This part carries the turning head of a 1.35 kg tabletop robot. Datum: pan axis, z = 0 at the lower bearing's top; y to the back; mm.

- Bearings 20 x 32 x 7 at z = -7 to 0 and 4 to 11.
- Front shell: screw bosses facing back at x = ±55, y = -16, z = -4.6.
- Rear shell: slot z = -6.2 to 0.2, from y = 37, x = ±22 to ±34.
- Collar: bosses on z = 0 at (±33, ±16).
- Hanging below: stepper, shaft at y = 24.15, ears at (±17.5, 32.15), z = -22.1; loom guide (±22, 17), z = -25.6; receiver (37, -5) and (37, 31), z = -7; light barrier (-33.5, 0), z = -7.5, with a 2.2 locating hole at (-27, 0).
- Pinion, top at z = -12.1: keep it on its shaft.
- Gear, top at z = -13.1: its lug, 4 wide, 18.4 radius, up to z = -9.8, points forward; stop it 130 degrees each way.
- Lifting by the head: 11 N, 0.86 N m.
- Damp rooms; no adjustment; 10,000 a year.

The bearing seats set the material: they must keep their size in damp air. Glass-filled PBT hardly swells, where nylon would. The deck is moulded with stock in the seats, which are then bored to 32 H7.

Both seats meet a 4 mm ledge with a 29 mm bore, so each outer ring has a 1.5 mm shoulder. The 0.86 N m load puts 78 N on each bearing over their 11 mm spacing, and a 2.5 mm housing wall carries it.

The plate is 2.2 mm thick with a 6 mm rim and three ribs to the housing. Its rear edge slides into the shell's slot, and two lugs at the front take screws, so only two are needed.

Fingers on the motor's bosses nest its ears with 0.15 mm of play and fix the gear centres without setting. A tongue 0.6 mm above the pinion keeps it on its shaft. Two blocks stop the gear's lug. The longer bosses are cored from above to avoid thick sections.

The part in CadQuery (millimetres):

```python
"""Neck deck. The top of its plate is z = 0, and z is the pan axis. It is drawn as bored (stock = 0); as moulded, it has stock in the bearings' seats."""

import math
import cadquery as cq

PAN_RANGE = 125  # each way
OVERRUN = 5  # from the end of a range to its stop
WALL = 2.2
DRAFT, LEAST_DRAFT = 1, 0.75  # ribs and bosses; flat seats and pilot holes
PLAY = 0.15  # round a located moulding
LEAD, LEAD_ANGLE = 0.8, 30  # length and slope of a lead-in
SMALL_D = 2.2
SMALL_L = 6.5
SMALL_BOSS = 4.6
SCREW_D = 2.9
SCREW_L = 9.5
SCREW_HOLE = 3.3
SCREW_BOSS = 5.8
MOTOR_SCREW_D, MOTOR_SCREW_L, MOTOR_BOSS = 3.5, 9.5, 7
FILLED_PILOT = 0.88  # of the screw's diameter, in glass-filled PBT
RECEIVER_AT = (37, 13)
RECEIVER_DROP = 7
RECEIVER_SCREW = 18
NECK_Y = -4
COLLAR_SCREWS = [(x, y) for x in (-33, 33) for y in (-16, 16)]
DECK_Z, DECK_X, DECK_FRONT, DECK_REAR, DECK_R, DECK_RIM, DECK_RIB = 153.6, 48, -21.5, 42, 12, 6, 1.6
LUG_X, LUG_Y, LUG_Z, LUG_T, LUG_H, LUG_REACH = 55, -20, 149, 2.6, 9, 5
BEARING_D = 32
BEARING_W = 7
BEARING_LEDGE = 29
BEARING_SPACE, HOUSING_WALL = 4, 2.5  # two of them, back to back on a ledge; a wave washer under the gear, on the head's spindle, preloads both through their balls
MODULE = 0.8
GEAR_TEETH = 40
PINION_TEETH = 20
CENTRES = MODULE * (GEAR_TEETH + PINION_TEETH) / 2 + PLAY  # opened by the play of the motor in its nest and of the gear on its spindle
GEAR_Z = 136.5
GEAR_W = 4
VANE_W = 4
VANE_T = 1.2
STOP_R = 17.7
STOP_L = 6
STOP_W = 2.6
PINION_Z = 135.5
PINION_W = 6
KEEPER_L, KEEPER_GAP = 6, 0.6  # a tongue of the deck keeps the pinion on its shaft
HOME_BACK = 28.5
HOME_SCREW = 33.5
HOME_SLOT = 3
HOME_ARM = 3.5
HOME_Z = GEAR_Z + GEAR_W + VANE_T / 2 + HOME_SLOT / 2 + HOME_ARM  # its upper face
CAN_OFFSET = 8
EAR_PITCH = 35
EAR_W = 7
SHAFT_D = 5
SHAFT_L = 10
FLATS_L = 6
NEST_W, NEST_T, NEST_H = 1.4, 1.6, 1.6  # fingers on the motors' bosses, which locate the ears
PAN_MOTOR_Z = PINION_Z - (SHAFT_L - FLATS_L)
GUIDE_Z = 128
GUIDE_SCREW = (22, 17)


def tan(degrees):
    return math.tan(math.radians(degrees))


def under(tool, x, y, z):
    """The tool turned upside down, with its origin at this place."""
    return tool.rotate((0, 0, 0), (1, 0, 0), 180).translate((x, y, z))


def post(d, length, draft=DRAFT):
    """A drafted boss or pin. Its tip, d across, lies at z = 0, and it grows toward -z."""
    cone = cq.Solid.makeCone(d / 2, d / 2 + length * tan(draft), length, cq.Vector(0, 0, 0), cq.Vector(0, 0, -1))
    return cq.Workplane(obj=cone)


def pilot(d, depth):
    """A cored hole for a thread-forming screw. Its mouth lies at z = 0, and it narrows toward -z."""
    return post(d, depth, -LEAST_DRAFT)


def rib(w, h, length, draft=DRAFT):
    """A drafted rib. Its tip, w by h, lies at z = 0, and it grows toward -z."""
    grow = length * tan(draft)
    wedge = cq.Solid.makeWedge(w, length, h, -grow, -grow, w + grow, h + grow, cq.Vector(-w / 2, 0, -h / 2))
    return cq.Workplane(obj=wedge).rotate((0, 0, 0), (1, 0, 0), -90)


def turned(points):
    """The solid of revolution about z with this outline of (radius, z)."""
    return cq.Workplane("XZ").polyline(points).close().revolve(360, (0, 0, 0), (0, 1, 0))


def rounded(w, h, r):
    return cq.Sketch().rect(w, h).vertices().fillet(r)


def motor_boss(length):
    """A boss with three fingers that nest a stepper's ear. The ear lies on z = 0 and points to +x."""
    boss = post(MOTOR_BOSS, length)
    finger = rib(1.5 * NEST_T, NEST_W, length + NEST_H).translate((EAR_W / 2 + NEST_T / 4, 0, NEST_H))
    for angle in (-90, 0, 90):
        boss = boss.union(finger.rotate((0, 0, 0), (0, 0, 1), angle))
    ear = cq.Workplane("XY", origin=(-EAR_W / 2, 0, 0)).slot2D(2 * EAR_W + PLAY, EAR_W + PLAY).extrude(NEST_H)
    lead = (
        cq.Workplane("XY", origin=(-EAR_W / 2, 0, NEST_H - LEAD))
        .slot2D(2 * EAR_W + PLAY, EAR_W + PLAY)
        .extrude(LEAD, taper=-LEAD_ANGLE)
    )
    return boss.cut(ear).cut(lead)


stock = 0

housing, tower = BEARING_D + 2 * HOUSING_WALL, BEARING_SPACE + BEARING_W
drop, lug_y = DECK_Z - PAN_MOTOR_Z, LUG_Y - NECK_Y + LUG_T / 2
motor = [(way * EAR_PITCH / 2, CENTRES + CAN_OFFSET) for way in (-1, 1)]
receiver = [(RECEIVER_AT[0], RECEIVER_AT[1] + y, -RECEIVER_DROP) for y in (-RECEIVER_SCREW, RECEIVER_SCREW)]
guide = [(way * GUIDE_SCREW[0], GUIDE_SCREW[1]) for way in (-1, 1)]
home = (-HOME_SCREW, 0, HOME_Z - DECK_Z)
stop, keeper = DECK_Z - GEAR_Z - GEAR_W - 0.8, DECK_Z - PINION_Z - PINION_W - KEEPER_GAP
middle = (DECK_FRONT + DECK_REAR) / 2

deck = (
    cq.Workplane("XY", origin=(0, middle, 0))
    .placeSketch(rounded(2 * DECK_X, DECK_REAR - DECK_FRONT, DECK_R))
    .extrude(-DECK_RIM, taper=1)
)
deck = deck.cut(
    cq.Workplane("XY", origin=(0, middle, -DECK_RIM))
    .placeSketch(rounded(2 * (DECK_X - 2), DECK_REAR - DECK_FRONT - 4, DECK_R - 2))
    .extrude(DECK_RIM - WALL, taper=1)
)
deck = deck.union(under(post(housing, BEARING_W), 0, 0, -BEARING_W))
deck = deck.union(post(housing, tower).translate((0, 0, tower)))

for way in (-1, 1):  # the pan stops
    pan_stop = under(rib(STOP_L, STOP_W, stop - 1), way * (VANE_W + STOP_L) / 2, -STOP_R, -stop)
    deck = deck.union(pan_stop.rotate((0, 0, 0), (0, 0, 1), way * (PAN_RANGE + OVERRUN)))
deck = deck.union(under(rib(DECK_RIB + 0.2, KEEPER_L, keeper - 1), 0, CENTRES + (SHAFT_D + KEEPER_L) / 2, -keeper))

deck = deck.union(
    under(rib(DECK_RIB, DECK_REAR - housing / 2, DECK_RIM - 1), 0, (DECK_REAR - 1 + housing / 2 - 1) / 2, 0.5 - DECK_RIM)
)
for way in (-1, 1):
    deck = deck.union(
        under(rib(DECK_X - housing / 2, DECK_RIB, DECK_RIM - 1), way * (DECK_X - 1 + housing / 2 - 1) / 2, 0, 0.5 - DECK_RIM)
    )

for (x, y), angle in zip(motor, (180, 0)):
    deck = deck.union(under(motor_boss(drop).rotate((0, 0, 0), (0, 0, 1), angle), x, y, -drop))
for place in receiver:
    deck = deck.union(under(post(SMALL_BOSS, RECEIVER_DROP), *place))
for x, y in guide:
    deck = deck.union(under(post(SCREW_BOSS, DECK_Z - GUIDE_Z), x, y, GUIDE_Z - DECK_Z))
    deck = deck.cut(under(pilot(FILLED_PILOT * SCREW_D, SCREW_L + 1), x, y, GUIDE_Z - DECK_Z))
    deck = deck.cut(post(SCREW_BOSS - 2, DECK_Z - GUIDE_Z - SCREW_L, -DRAFT).translate((x, y, 0)))  # cores those bosses

deck = deck.union(under(post(SMALL_BOSS, DECK_Z - HOME_Z), *home))
pin_x = 1.5 - HOME_BACK
deck = deck.union(under(post(3.4, DECK_Z - HOME_Z), pin_x, 0, HOME_Z - DECK_Z))
deck = deck.union(under(cq.Workplane(obj=cq.Solid.makeCone(1, 0.8, 1.5)), pin_x, 0, HOME_Z - DECK_Z))  # clocks the home switch

root = DECK_X - 6
for way in (-1, 1):
    lug = rib(LUG_X + LUG_REACH - root, LUG_T - LUG_H * tan(LEAST_DRAFT), LUG_H, LEAST_DRAFT)
    deck = deck.union(under(lug, way * (root + LUG_X + LUG_REACH) / 2, lug_y, -LUG_H))
deck = deck.cut(
    cq.Workplane("XZ", origin=(0, lug_y, LUG_Z - DECK_Z))
    .pushPoints([(-LUG_X, 0), (LUG_X, 0)])
    .circle(SCREW_HOLE / 2)
    .extrude(LUG_T, both=True)
)

seat, ledge, mouth = BEARING_D / 2, BEARING_SPACE / 2, BEARING_SPACE / 2 + BEARING_W  # for two ball bearings 6804
bore = turned([
    (0, mouth),
    (seat + 0.4, mouth),
    (seat - stock, mouth - 0.4 - stock),
    (seat - 1.5 * stock, ledge),
    (BEARING_LEDGE / 2, ledge),
    (BEARING_LEDGE / 2 - 0.05, 0),
    (0, 0),
])
deck = deck.cut(bore.translate((0, 0, ledge))).cut(under(bore, 0, 0, ledge))

deck = deck.cut(cq.Workplane("XY").pushPoints(COLLAR_SCREWS).circle(SCREW_HOLE / 2).extrude(-DECK_RIM))
for place in [*receiver, home]:
    deck = deck.cut(under(pilot(FILLED_PILOT * SMALL_D, SMALL_L - 1), *place))
for x, y in motor:
    deck = deck.cut(post(MOTOR_BOSS - 2.6, drop - MOTOR_SCREW_L - 1, -DRAFT).translate((x, y, 0)))
    deck = deck.cut(under(pilot(FILLED_PILOT * MOTOR_SCREW_D, MOTOR_SCREW_L + 2), x, y, -drop))

result = deck
```
